This part is the backbone of a 27 g indoor toy quadcopter. We need 100,000 a year. Datum: the middle of the cross axle, x along it, y to the tail, z up.

The steel axle, 2.1 mm across and knurled over the middle 5 mm of its length, passes right through and must not slip. Four motors stand shaft up at x and y ±19.5, undersides at z −8.3. Each is a 7.0 mm can on a 6.0 mm cap 1.2 high, 14.0 long in all, slightly more in some lots. Two 0.5 mm leads run from each underside to the board.

The board's underside is at z 2.0, with holes for 1.2 mm screws at (7.6, 3.6) and (−7.6, −3.6). Two shells clamp this part between z −2 and −1.3, with screws at (0, −16.3) and (±8.3, 14.4). The battery's top is at z −4.2.

A fall gives 100 g; a motor with its rotor weighs 2.5 g.

Everything hangs on this part, so it is one PA6 moulding, tough enough for falls. The axle lies in the mould as an insert, held in a saddle out to x ±9.6 and two lugs further out.

A 0.7 mm plate fills the gap between the shells. Four arms, 2.9 mm wide, run to the motors. Each has a channel for the leads on top and a 1.0 mm keel below. In a fall a motor pushes with 2.5 N at 17 mm from the arm's root: 42 N mm over 1.28 mm³ is 33 MPa. The keels end at z −3.9, 0.3 mm above the battery.

Each pod starts at a 6.8 mm bore, slotted so that it springs on the 7.0 mm can. The cap stands on a ledge, and two prongs hook 0.35 mm over the can's shoulder, once the can has sprung each of them out by 0.1 mm. Ledge to hook is 14.3 mm, for the longer motors. Slots under the prongs let the mould's core reach up to form the hooks.

The part in FreeCAD (millimetres):

```python
"""Frame."""

import math
import FreeCAD as App
import Part
from FreeCAD import Vector

RIM_PLANES = 47                     # from the middle of one rim to that of the other, on the cage that turns on the axle's ends; the sizes of rim, dome, hub and collar serve here only for the axle's length
RIM_T = 1.1
RIM_X = (RIM_PLANES - RIM_T) / 2    # the rim's inner face
DOME_H = 21                         # from the rim's inner face to the middle of the hub's wall
LATTICE_T = 0.9
HUB_H = 3.6
HUB_FACE = RIM_X + DOME_H + LATTICE_T / 2
AXLE_D = 2.1
END_FLOAT = 0.25
END_X = HUB_FACE - HUB_H - END_FLOAT            # the collar's shoulder
END_L = 7.8
END_COLLAR_L = 0.55
END_GRIP = 7.2
AXLE_L = 2 * (END_X - END_COLLAR_L - END_L + END_GRIP)
MOTOR_SQUARE = 39
ARM_L = MOTOR_SQUARE / math.sqrt(2)
ARMS = [-45, -135, 135, 45]         # front left, front right, rear right, rear left
MOTOR_Z = -8.3                      # the underside of the brush cap
CAN_D = 7
CAN_L = 12.8
CAP_L = 1.2
CAN_TOP = CAP_L + CAN_L
DRAFT, SEAT_DRAFT = 1, 0.6          # on walls; in seats and on ribs
SEAM = -2                           # where the shells meet, and the underside of the frame's plate
PLATE_T = 0.7
PLATE_TOP = SEAM + PLATE_T
PLATE = (8.9, 7.2, 1)               # a corner and its radius
TAB_W = 2.6
ARM_W, ARM_BOTTOM, ARM_START, CHANNEL_W, CHANNEL_START = 2.9, -2.7, 9.5, 1.3, 10.6
KEEL_W, KEEL_BOTTOM = 1.0, -3.9     # the keels are also the roof of the cell's bay
CLIP_R, CLIP_L, CLIP_H, CLIP_GAP = 19, 1.4, 0.3, 0.85           # two nibs in each channel pinch the leads
SADDLE_X, SADDLE_D, TIE_W = 9.6, 3.5, 1.2                       # moulded round the axle's knurl, and tied to the board's posts
LUG_X, LUG_T, LUG_D = 13.3, 1.3, 3.8
POD_D, POD_FOOT_D = 8.6, 8.4
POD_BORE = CAN_D - 0.2              # the slotted foot and the prongs spring on the can
POD_BOTTOM, POD_STEP, POD_RIM, PRONG_TOP = -9.3, -2.7, 1.8, 7.2
PRONG_W, PRONG_TIP_W, HOOK_R, HOOK_LAND = 3.2, 2.0, 3.05, 0.4
HOOK_Z = MOTOR_Z + CAN_TOP + 0.3    # room for the longest motor of a lot
FOOT_SLOT_W, FOOT_SLOT_TOP, LEDGE_R = 3.2, -4.4, 2.5
NECK_W, NECK_REACH, NECK_TOP = 3.7, 5.2, 1.0
DUCT_REACH, DUCT_TOP, DUCT_WALL = 7.2, 0, 0.9
PILOT_D = 0.95
CLEAR_D = 1.5
POST_D = 2.6
NOSE_SCREW = (0, -16.3)
TAIL_SCREW = (8.3, 14.4)
TAIL_SCREWS = [TAIL_SCREW, (-TAIL_SCREW[0], TAIL_SCREW[1])]
SHELL_SCREWS = [NOSE_SCREW, *TAIL_SCREWS]
BOARD_Z = 2.0
BOARD_SCREWS = [(7.6, 3.6), (-7.6, -3.6)]
BOARD_RESTS = [(-7.6, 3.6), (7.6, -3.6)]
REST_D, POST_BOTTOM = 1.6, -2.9     # the posts hide the screws' tips from the cell

ORIGIN, UP = Vector(0, 0, 0), Vector(0, 0, 1)


def block(x0, x1, y0, y1, z0, z1, draft=DRAFT):
    """A rectangle at z0 that narrows toward z1 by its draft."""
    x, y, height = abs(x1 - x0) / 2, abs(y1 - y0) / 2, abs(z1 - z0)
    inset = height * math.tan(math.radians(draft))
    wedge = Part.makeWedge(-x, 0, -y, inset - y, inset - x, x, height, y, y - inset, x - inset)
    wedge.Placement = App.Placement(Vector((x0 + x1) / 2, (y0 + y1) / 2, z0),
                                    App.Rotation(Vector(1, 0, 0), math.copysign(90, z1 - z0)))
    return wedge


def post(at, d, z0, z1, draft=DRAFT):
    """A circle at z0 that narrows toward z1 by its draft."""
    height = abs(z1 - z0)
    end_r = d / 2 - height * math.tan(math.radians(draft))
    (low, low_r), (_, high_r) = sorted([(z0, d / 2), (z1, end_r)])
    base = Vector(at[0], at[1], low)
    if draft:
        solid = Part.makeCone(low_r, high_r, height, base, UP)
    else:
        solid = Part.makeCylinder(low_r, height, base, UP)
    return solid.rotated(base, UP, 180)     # the seam faces -x, where a pod has its neck and duct


def turned(profile):
    """A solid of revolution about z from its corners (radius, z)."""
    points = [Vector(r, 0, z) for r, z in profile]
    return Part.Face(Part.makePolygon(points + points[:1])).revolve(ORIGIN, UP, 360)


def across(profile):
    """A prism along y, as wide as two pods, from its corners (x, z)."""
    points = [Vector(x, -POD_D, z) for x, z in profile]
    return Part.Face(Part.makePolygon(points + points[:1])).extrude(Vector(0, 2 * POD_D, 0))


def pod_seat():
    """The motor's seat in two parts: a plug that narrows down to the ledge, and between the prongs a blade that narrows up to the hooks."""
    foot, tip = FOOT_SLOT_W / 2 - 0.1, PRONG_TIP_W / 2
    wedge = across([(-foot, MOTOR_Z), (foot, MOTOR_Z), (tip, HOOK_Z), (-tip, HOOK_Z)])
    plug = post((0, 0), POD_BORE, MOTOR_Z, PRONG_TOP, -SEAT_DRAFT).cut(wedge)
    blade = post((0, 0), POD_BORE, HOOK_Z, MOTOR_Z, -SEAT_DRAFT).common(wedge)
    return plug, blade


def pod():
    """A motor's cup round z, with its arm toward -x: two hooked prongs, a ledge under the cap, and a duct for the leads."""
    prongs = across([(-POD_D, POD_STEP), (POD_D, POD_STEP), (POD_D, POD_RIM), (PRONG_W / 2 + 0.2, POD_RIM), (PRONG_W / 2, HOOK_Z), (PRONG_TIP_W / 2, PRONG_TOP),
                     (-PRONG_TIP_W / 2, PRONG_TOP), (-PRONG_W / 2, HOOK_Z), (-PRONG_W / 2 - 0.2, POD_RIM), (-POD_D, POD_RIM)])
    hooks = turned([(HOOK_R, HOOK_Z), (POD_BORE / 2 + 0.2, HOOK_Z), (POD_BORE / 2 + 0.2, PRONG_TOP), (HOOK_R, HOOK_Z + HOOK_LAND)])
    hooks = hooks.common(Part.makeBox(PRONG_TIP_W, POD_D, 4 * PRONG_TOP, Vector(-PRONG_TIP_W / 2, -POD_D / 2, -2 * PRONG_TOP)))
    cup = post((0, 0), POD_D, SEAM, PRONG_TOP, SEAT_DRAFT)
    cup = cup.fuse(post((0, 0), POD_D, SEAM, POD_STEP, 0))
    cup = cup.common(prongs)
    cup = cup.fuse(post((0, 0), POD_FOOT_D, POD_STEP, POD_BOTTOM, SEAT_DRAFT))
    for reach, width, top in ((NECK_REACH, NECK_W, NECK_TOP), (DUCT_REACH, ARM_W, DUCT_TOP)):
        for end in (top, POD_BOTTOM):
            cup = cup.fuse(block(-reach, -LEDGE_R, -width / 2, width / 2, SEAM, end, SEAT_DRAFT))
    for room in pod_seat():
        cup = cup.cut(room)
    cup = cup.fuse(hooks)
    for opening in pod_openings():
        cup = cup.cut(opening)
    return cup.removeSplitter()


def pod_openings():
    """The slots under the prongs, the hole in the ledge and the duct."""
    return [block(-FOOT_SLOT_W / 2, FOOT_SLOT_W / 2, -POD_D, POD_D, POD_BOTTOM, FOOT_SLOT_TOP),
            post((0, 0), 2 * LEDGE_R, POD_BOTTOM, MOTOR_Z, 0),
            block(DUCT_WALL - DUCT_REACH, 0, -CHANNEL_W / 2 - 0.1, CHANNEL_W / 2 + 0.1, POD_BOTTOM, SEAM, SEAT_DRAFT),
            block(DUCT_WALL - DUCT_REACH, 0, -CHANNEL_W / 2 - 0.1, CHANNEL_W / 2 + 0.1, POD_RIM, SEAM, SEAT_DRAFT)]


def saddle(d, x0, x1, bottom):
    """A collar round the axle that runs down to a flat underside."""
    r = d / 2
    left, right = Vector(x0, -r, 0), Vector(x0, r, 0)
    arch = Part.Arc(right, Vector(x0, 0, r), left).toShape()
    walls = Part.makePolygon([left, Vector(x0, -r, bottom), Vector(x0, r, bottom), right])
    return Part.Face(Part.Wire([arch] + walls.Edges)).extrude(Vector(x1 - x0, 0, 0))


def tab(root, tip):
    """A round-ended strip of the plate from root to tip."""
    ahead = (tip - root).normalize() * (TAB_W / 2)
    side = Vector(-ahead.y, ahead.x, 0)
    edges = [Part.LineSegment(root - side, tip - side),
             Part.Arc(tip - side, tip + ahead, tip + side),
             Part.LineSegment(tip + side, root + side),
             Part.Arc(root + side, root - ahead, root - side)]
    return Part.Face(Part.Wire([edge.toShape() for edge in edges])).extrude(Vector(0, 0, PLATE_T))


def make_frame():
    """A plate with four channelled arms and their pods, posts for the board and three tabs that the shells clamp.
    It is moulded round the axle, which lies in a long saddle and two lugs."""
    arm_end = ARM_L - DUCT_REACH + DUCT_WALL / 2
    arm = block(ARM_START, arm_end, -ARM_W / 2, ARM_W / 2, ARM_BOTTOM, PLATE_TOP, 0)
    arm = arm.fuse(block(0, arm_end, -KEEL_W / 2, KEEL_W / 2, SEAM, KEEL_BOTTOM, 0))
    arm = arm.fuse(pod().translated(Vector(ARM_L, 0, 0))).removeSplitter()

    plate_x, plate_y, plate_r = PLATE
    frame = Part.makeBox(2 * plate_x, 2 * plate_y, PLATE_T, Vector(-plate_x, -plate_y, SEAM))
    frame = frame.makeFillet(plate_r, [e for e in frame.Edges if e.BoundBox.ZLength > PLATE_T / 2])
    for x, y in SHELL_SCREWS:
        root = Vector(x * 0.6, math.copysign(plate_y - 0.5, y), SEAM)
        frame = frame.fuse(tab(root, Vector(x, y, SEAM)))
    for at in SHELL_SCREWS:
        frame = frame.cut(post(at, CLEAR_D, SEAM, PLATE_TOP, 0))
    frame = frame.removeSplitter()

    channel = block(CHANNEL_START, ARM_L - NECK_REACH, -CHANNEL_W / 2, CHANNEL_W / 2, SEAM, DUCT_TOP, 0)
    clips = [block(CLIP_R - CLIP_L / 2, CLIP_R + CLIP_L / 2, side * CLIP_GAP / 2, side * ARM_W / 2, SEAM, PLATE_TOP + CLIP_H, 0)
             for side in (-1, 1)]
    for angle in ARMS:
        frame = frame.fuse(arm.rotated(ORIGIN, UP, angle))
    for angle in ARMS:
        frame = frame.cut(channel.rotated(ORIGIN, UP, angle))
    for angle in ARMS:
        for clip in clips:
            frame = frame.fuse(clip.rotated(ORIGIN, UP, angle))
    frame = frame.removeSplitter()

    frame = frame.fuse(saddle(SADDLE_D, -SADDLE_X, SADDLE_X, SEAM))
    for angle in (0, 180):
        frame = frame.fuse(saddle(LUG_D, LUG_X, LUG_X + LUG_T, ARM_BOTTOM).rotated(ORIGIN, UP, angle))
        frame = frame.fuse(block(0, LUG_X + LUG_T, -KEEL_W / 2, KEEL_W / 2, 0, KEEL_BOTTOM, 0).rotated(ORIGIN, UP, angle))
    frame = frame.removeSplitter()

    for at in BOARD_RESTS:
        frame = frame.fuse(post(at, REST_D, PLATE_TOP, BOARD_Z))
    for x, y in BOARD_SCREWS:
        frame = frame.fuse(block(x - TIE_W / 2, x + TIE_W / 2, 0, y, PLATE_TOP, AXLE_D / 2))
        frame = frame.fuse(post((x, y), POST_D, PLATE_TOP, BOARD_Z))
        frame = frame.fuse(post((x, y), POST_D - 0.2, SEAM, POST_BOTTOM))
        frame = frame.cut(post((x, y), PILOT_D, BOARD_Z, POST_BOTTOM, 0))
    frame = frame.cut(Part.makeCylinder(AXLE_D / 2, AXLE_L, Vector(-AXLE_L / 2, 0, 0), Vector(1, 0, 0)))
    return frame.removeSplitter()


result = make_frame()
Part.show(result)
```
